A school robot keeps its air pump, valves and driver board in a box, and this is the box's upper part. Datum is the centre of the floor's underside. The floor is a plate of 124 x 122 mm with its top at z = 2. Lips on it rise to z = 4.5, with outer faces at x = ±59.8 and y = ±58.8. Four posts end at z = 53, at x = −52 and 50, y = ±54, and M3 screws come up through them. The tallest rigid part inside reaches z = 57. From x = 44 on, another case hangs at z = 79. The top carries a snap-in switch (25 x 11 mm cut-out) at (35.5, −44), an M8 charging jack at (−2, 47), and grommets for 12 mm holes in 2 mm panels at (46, −14), (40, 46) and (19, 49). Pupils must find no screws to undo from above. 1,000 a year.

Five openings and four hidden screw points in one deep shell suit injection moulding, in ABS. The shell covers the floor's outline and ends at z = 69. That leaves 10 mm inside above the tallest part and 10 mm under the case overhead.

The walls are 2 mm, which is also the panel thickness that the grommets need. All sides have 0.5° of draft toward the rim, and every opening is in the top, so the mould needs no slides.

The screws come from below, so four bosses hang from the roof and end on the posts at z = 53. Each is 7.2 mm thick at its end and takes a melted-in M3 insert, since a thread in ABS wears when the box is opened for repair. A 1.3 mm rib ties each boss to the wall and keeps it from bending. In sharp corners at the roof ABS would start to crack, so bosses and ribs have a radius of 0.5 mm at their roots, a quarter of the wall. Close beside each rib, boss and wall stand less than 1 mm apart, too little for the whole radius. There it runs into the wall's own radius of 1 mm in a short, blunt crease, which the rib keeps from opening.

The inside of the rim clears the floor's lips by 0.2 mm. It starts with a 45° lead-in that makes room for the rounded roots of lips and posts.

CAD program (CadQuery, mm):

```python
"""Box cover."""

import math
import cadquery as cq

INSERT_D = 4
INSERT_BOSS_D = 7.2
BOX_L, BOX_H, BOX_R, WALL, DRAFT = 124, 69, 5, 2, 0.5
BOX_W = 122
CORNER_R, ROOT_R = WALL / 2, WALL / 4  # radii: between walls and roof, and at the roots of bosses and ribs; the floor's lips and posts have the latter too, which the lead-in clears
SWITCH_AT = (35.5, -44)
SWITCH_CUT = (25, 11)
BOX_POSTS = [(x, y) for x in (-52, 50) for y in (-54, 54)]  # the box is opened off the base, as its maker's job
POST_TOP = 53
POST_WALL = 1.3
GROMMETS, GROMMET_HOLE = {"battery": (46, -14), "leads": (40, 46), "hose": (19, 49)}, 12
CHARGE_AT = (-2, 47)  # in the top, with free air over it
JACK_HOLE = (-33, 11, 8.2)


def lean(height):
    return height * math.tan(math.radians(DRAFT))


def rounded(length, width, r):
    return cq.Sketch().rect(length, width).vertices().fillet(r)


def cored(d, depth):
    """A moulded hole from its mouth at the origin down to its size d, with draft for the core pin."""
    return cq.Workplane(obj=cq.Solid.makeCone(d / 2 + 1.2 * lean(depth), d / 2, depth))


def box_room():
    """The inside of the cover, with a lead-in that clears the roots of the floor's lips and posts."""
    room = (
        cq.Workplane("XY", origin=(0, 0, WALL))
        .placeSketch(rounded(BOX_L - 2 * WALL, BOX_W - 2 * WALL, BOX_R - WALL))
        .extrude(BOX_H - 2 * WALL, taper=DRAFT)
        .edges(">Z")
        .fillet(CORNER_R)
    )
    lead_in = (
        cq.Workplane("XY", origin=(0, 0, WALL))
        .placeSketch(rounded(BOX_L - 2 * (WALL - ROOT_R), BOX_W - 2 * (WALL - ROOT_R), BOX_R - WALL + ROOT_R))
        .extrude(2 * ROOT_R, taper=45)
    )
    return room.union(lead_in)


def insert_boss():
    """A boss for an insert, with its rib toward x and a radius at their roots. The disc above them vanishes in the roof."""
    root = BOX_H - WALL + 0.02  # a hair inside the roof, so that the radius cuts the roof's face and doesn't just touch it
    disc = cq.Workplane("XY", origin=(0, 0, root)).circle(1.5 * INSERT_D).extrude(WALL / 2)
    rib = (  # the rib, into the wall
        cq.Workplane("XY", origin=(0, 0, root))
        .center(BOX_W / 2 - 2 * WALL - BOX_POSTS[-1][1], 0)
        .rect(2 * WALL, POST_WALL)
        .extrude(POST_TOP + 1 - root, taper=DRAFT)
    )
    post = cq.Solid.makeCone(
        INSERT_BOSS_D / 2,
        INSERT_BOSS_D / 2 + lean(BOX_H - POST_TOP),
        root - POST_TOP,
        pnt=cq.Vector(0, 0, POST_TOP),
    )
    boss = disc.union(rib).union(cq.Workplane(obj=post))
    under = boss.faces("|Z").faces(">Z[-2]").val()  # the disc's underside
    return boss.newObject(under.innerWires()[0].Edges()).fillet(ROOT_R)


cover = (
    cq.Workplane("XY", origin=(0, 0, WALL))
    .placeSketch(rounded(BOX_L, BOX_W, BOX_R))
    .extrude(BOX_H - WALL, taper=DRAFT)
    .edges(">Z")
    .chamfer(0.5)
    .cut(box_room())
)
boss = insert_boss()
for x, y in BOX_POSTS:  # each rib toward the nearer wall
    cover = cover.union(boss.rotate((0, 0, 0), (0, 0, 1), math.copysign(90, y)).translate((x, y, 0)))
pin = cored(INSERT_D - 0.3, BOX_H - WALL - POST_TOP - 0.5)
for x, y in BOX_POSTS:
    cover = cover.cut(pin.translate((x, y, POST_TOP)))
openings = (
    cq.Workplane("XY", origin=(0, 0, BOX_H))
    .pushPoints([SWITCH_AT])
    .rect(*SWITCH_CUT)
    .pushPoints(list(GROMMETS.values()))
    .circle(GROMMET_HOLE / 2)
    .pushPoints([CHARGE_AT])
    .circle(JACK_HOLE[2] / 2)
    .extrude(-WALL)
)

result = cover.cut(openings)
```
